Please design the lid of an anchor block for a glove driven by air; we build 25,000 a year, five to a glove.

Measure from the middle of the block's sole, x toward the fingers. The lower half is 20 x 16 mm in outline and ends at z = 8. Its floor has two windows, 3.8 mm long at x = 0, from y = ±4.85 to ±6.65. The floor's edge at ±4.85 can be caught from below, at z = 1, and carries a ramp that pushes outward whatever comes down on it.

Inside, an air fitting reaches up to z = 14.75 near x = 5 and is 5.5 mm wide between the windows. A 9.8 mm bellows neck with an 11.4 mm bead leaves in front, and a 5.5 mm tube behind, both on z = 8. Suction pulls the neck with 7.4 N.

The lid goes on by hand without tools, shows on the outside of the glove, and must come off again for repair.

Hand fitting and later removal call for snap hooks, and ABS bends far enough for them. The part is injection moulded in white.

It is a cap with 1.15 mm walls and its top at z = 16, which leaves 0.1 mm over the fitting. Half-round notches of 9.9 and 5.5 mm close round neck and tube, and the wall in front of the bead takes the suction.

Two hooks, 2.9 mm wide and 1.05 to 1.2 thick, hang from the roof and are tied to the side walls down to z = 10. Below that about 9.1 mm is free to bend. To pass the floor's edge each moves 0.45 mm, a strain of 1.5 x 1.2 x 0.45 / 9.1² = 1.0%, which ABS stands.

Two slots in the roof lie straight above the barbs. Through them the tool forms the barbs' upper faces without a side core, and a blade can later pry the hooks open.

The part in FreeCAD (millimetres):

```python
"""Base cover."""

import math
import FreeCAD as App
import Part
from FreeCAD import Vector

DRAFT = 1
BRANCH_TUBE = (3.5, 5.5)
BLOCK_WIDE, BLOCK_HIGH, BLOCK_LONG = 16, 16, {"base": 20, "middle": 16, "tip": 11}
BLOCK_WALL = 1.15
BLOCK_CORNER = 1.5
AXIS = 8
SLOT_Y = 4.65
SLOT_WIDE = 1.55
HOOK_Y = 4.9
HOOK_WIDE = 3.2
HOOK_THICK = 1.05
HOOK_TIE = 10
BARB = 0.5
CATCH = 0.9
HOOK_X, SLOT_LONG = {"base": 0, "middle": 0, "tip": 1.7}, {"base": 10, "middle": 8, "tip": 7.8}  # the hooks stand clear of the bellows' necks and the fittings' flanges
NECK_GRIP = 9.9
SEAT_DRAFT = 0.6
NOTCHES = {"base": (BRANCH_TUBE[1], NECK_GRIP), "middle": (NECK_GRIP, NECK_GRIP), "tip": (NECK_GRIP, 0)}  # in a block's rear and front wall


def rounded_rectangle(long, wide, r, z):
    """A level wire round the z axis, with rounded corners."""
    x, y = long / 2, wide / 2
    up = Vector(0, 0, 1)
    return Part.Wire([
        Part.makeCircle(r, Vector(x - r, y - r, z), up, 0, 90),
        Part.makeLine(Vector(x - r, y, z), Vector(r - x, y, z)),
        Part.makeCircle(r, Vector(r - x, y - r, z), up, 90, 180),
        Part.makeLine(Vector(-x, y - r, z), Vector(-x, r - y, z)),
        Part.makeCircle(r, Vector(r - x, r - y, z), up, 180, 270),
        Part.makeLine(Vector(r - x, -y, z), Vector(x - r, -y, z)),
        Part.makeCircle(r, Vector(x - r, r - y, z), up, 270, 360),
        Part.makeLine(Vector(x, r - y, z), Vector(x, y - r, z)),
    ])


def rectangle(long, wide, z):
    """A level wire round the z axis, with sharp corners."""
    x, y = long / 2, wide / 2
    return Part.makePolygon([Vector(-x, -y, z), Vector(x, -y, z), Vector(x, y, z), Vector(-x, y, z), Vector(-x, -y, z)])


def block_half(kind, way, inset=0.0, skin=0.0):
    """Half of a block from its joint at the bellows' axis, or the room in that: way 1 is the cover, -1 the seat, which is widest at its sole."""
    long, wide, r = BLOCK_LONG[kind] - 2 * inset, BLOCK_WIDE - 2 * inset, max(BLOCK_CORNER - inset, 0.5)
    high = AXIS - skin
    lean = high * math.tan(math.radians(DRAFT if inset or way > 0 else -SEAT_DRAFT))
    return Part.makeLoft([rounded_rectangle(long, wide, r, AXIS),
                          rounded_rectangle(long - 2 * lean, wide - 2 * lean, r - lean, AXIS + way * high)], True, True)


def neck_notches(kind):
    """The round notches that close round the bellows' necks, in front of their beads, and the small one that holds a base block's tube."""
    long = 3 * BLOCK_WALL
    return [Part.makeCylinder(d / 2, long, Vector(end * BLOCK_LONG[kind] / 2 - long / 2, 0, AXIS), Vector(1, 0, 0))
            for end, d in zip((-1, 1), NOTCHES[kind]) if d]


def cover_slots(kind, deep):
    """The two slots through which the mould forms the barbs, and a blade pries the hooks open."""
    return [Part.makeBox(SLOT_LONG[kind], SLOT_WIDE, deep,
                         Vector(-SLOT_LONG[kind] / 2, y - SLOT_WIDE / 2, BLOCK_HIGH - deep))
            for y in (-SLOT_Y, SLOT_Y)]


def make_block_cover(kind):
    root, roof, wall = SLOT_Y + SLOT_WIDE / 2, BLOCK_HIGH - BLOCK_WALL, (BLOCK_WIDE - BLOCK_WALL) / 2
    part = block_half(kind, 1)
    part = part.makeFillet(0.9, [e for e in part.Edges if e.CenterOfMass.z > BLOCK_HIGH - 0.01])
    part = part.cut(block_half(kind, 1, BLOCK_WALL, BLOCK_WALL))
    part = part.cut(neck_notches(kind))

    # Two snap hooks, tied to the side walls at their roots
    profile = [(HOOK_Y, 0.2), (HOOK_Y + HOOK_THICK, 0.2), (root + HOOK_THICK, HOOK_TIE), (wall, HOOK_TIE), (wall, roof), (root, roof), (HOOK_Y, CATCH),
               (HOOK_Y - BARB, CATCH), (HOOK_Y - BARB, CATCH - 0.3)]
    points = [Vector(-HOOK_WIDE, y, z) for y, z in profile]
    hook = Part.Face(Part.makePolygon(points + points[:1])).extrude(Vector(2 * HOOK_WIDE, 0, 0))
    lean = roof * math.tan(math.radians(0.6))
    hook = hook.common(Part.makeLoft([rectangle(HOOK_WIDE - 0.3, BLOCK_WIDE, 0),
                                      rectangle(HOOK_WIDE - 0.3 + 2 * lean, BLOCK_WIDE + 2 * lean, roof)], True, True))
    hook = hook.translated(Vector(HOOK_X[kind], 0, 0))
    part = part.fuse([hook, hook.mirror(Vector(0, 0, 0), Vector(0, 1, 0))]).removeSplitter()

    return part.cut(cover_slots(kind, BLOCK_WALL)).removeSplitter()


result = make_block_cover('base')
Part.show(result)
```
